- Stiffens one upper corner of a top-hung sheet steel door and takes the push of its gas spring.
- Datum: door's front face and the top of the roof; sizes are given as (behind, below).
- Door skin: 1.5 mm. Inside, it runs up the face to (1.5, 42.6), slopes at 45° to (42.6, 1.5), then runs level to the rear and ends at 71.5 behind.
- Spring pin: axis at (40, 46), with a 6 mm spigot. The spring's eye is centred 9 mm inboard of this piece.
- A cross rail under the door's top butts against its inboard face.
- The door jamb's top is at 122 below; stay above it.
- Load: 160 N from the spring, nearly straight up.
- Air to 45 °C, solvent vapour. 200 a year.

The spring pushes on a pin in mid-air behind the door, and that push has to reach both the face and the top. A flat plate set on edge does it. Its front follows the inside of the skin, up the face, along the slope and under the top, so it can be welded there and holds the folded corner to its angle.

It is 3 mm DC01, laser cut, then welded in and powder coated with the door. The 6.2 mm hole centres the pin's spigot for welding. At least 13 mm of plate lies between the hole's centre and any edge.

The eye stands 9 mm off the plate, 10.5 mm from the middle of its thickness, so 160 N twists it with 1,680 N mm. On a strip 26 mm wide that is about 43 MPa. The lower edge ends 80 mm below the roof's top, well above the jamb. The corners are rounded to 2 mm.

The model, in CadQuery:

```python
"""Door gusset. Y runs back from the door's front face; Z runs up, with the roof's top at 720. X = 0 is the middle of the plate."""

import math
import cadquery as cq


def sin(angle):
    return math.sin(math.radians(angle))


def cos(angle):
    return math.cos(math.radians(angle))


SHEET = 1.5  # also the inside radius of its bends
ROOF = 720
CHAMFER = 42
DOOR_GUSSET_T = 3
DOOR_GUSSET_Z = 640
DOOR_RAIL_Y = 66
DOOR_PIN_YZ = (40, 674)
PIN_JOURNAL = 6
MITRE = SHEET * sin(45 / 2) / cos(45 / 2)
DOOR_FOLDS = [(CHAMFER + MITRE, ROOF - SHEET), (SHEET, ROOF - CHAMFER - MITRE)]  # on its inside

y, z = DOOR_PIN_YZ
pin_hole = (
    cq.Workplane("YZ")
    .moveTo(y, z)
    .circle(PIN_JOURNAL / 2 + 0.1)
    .extrude(DOOR_GUSSET_T, both=True)
)
gusset = (
    cq.Workplane("YZ")
    .polyline([(DOOR_RAIL_Y, ROOF - SHEET), *DOOR_FOLDS, (SHEET, DOOR_GUSSET_Z), (y + 8, z - 14), (DOOR_RAIL_Y, ROOF - 20)])
    .close()
    .extrude(DOOR_GUSSET_T / 2, both=True)
    .edges("|X")
    .fillet(2)
    .cut(pin_hole)
)

result = gusset
```
